Where the rotor shaft of an airlock valve leaves the housing, dust must be kept out of the bearing. Two places per valve make 300 seals a year.

All sizes are from the shaft's axis. The shaft is 50 mm in diameter and turns at 21 rpm. It passes through a 58 mm hole in a flat wall. A bought flange bearing, 143 mm square, sits outside on four M16 studs at the corners of a 111 mm square. Round each stud a steel washer, 28 mm across and 2.5 mm thick, holds the bearing off the wall and takes its whole load. The bearing's back is hollow inside a 108 mm circle; only the rim beyond that can press on anything. The seal has the 2.5 mm gap to itself. Pressure is 5 kPa, and the dust is slightly oily, at up to 60 °C.

At 21 rpm the shaft's surface moves at 0.05 m/s, slow enough for a plain greased rubber pad. I punch it from 3 mm NBR with a steel-rule die.

The washers stop the bearing at 2.5 mm, so the pad is squeezed by a sixth however hard the nuts are tightened. Its 47.5 mm bore grips the shaft by about 1.2 mm a side.

The outline is the bearing's 143 mm square with a notch at each corner, 1.5 mm clear of the washer. That room lets the pad centre itself on the shaft. Even at the notches it stays 63 mm in radius, so the bearing's rim clamps an unbroken band 9 mm wide or more outside the hollow.

There is no spring to follow wear. The pad is a cheap part to renew whenever the bearing is off.

CAD program (CadQuery, mm):

```python
"""Shaft seal."""

import cadquery as cq

JOURNAL_D = 50
BEARING_SIDE = 143
BEARING_BOLTS = 111
SEAT_WASHER = (17, 28, 2.5)  # ISO 7092, under each ear: it takes the nut's load and sets the seal's squeeze
SEAL_T, SEAL_BORE = 3, JOURNAL_D - 2.5
SEAL_NOTCH = SEAT_WASHER[1] / 2 + 1.5  # round those washers, with room for the seal to centre itself on the shaft

notch = BEARING_SIDE - BEARING_BOLTS + 2 * SEAL_NOTCH
notches = (
    cq.Workplane("XY")
    .rarray(BEARING_SIDE, BEARING_SIDE, 2, 2)
    .rect(notch, notch)
    .extrude(SEAL_T)
    .edges("|Z")
    .fillet(SEAL_NOTCH)
)

seal = (
    cq.Workplane("XY")
    .rect(BEARING_SIDE, BEARING_SIDE)
    .circle(SEAL_BORE / 2)
    .extrude(SEAL_T)
    .cut(notches)
)

result = seal
```
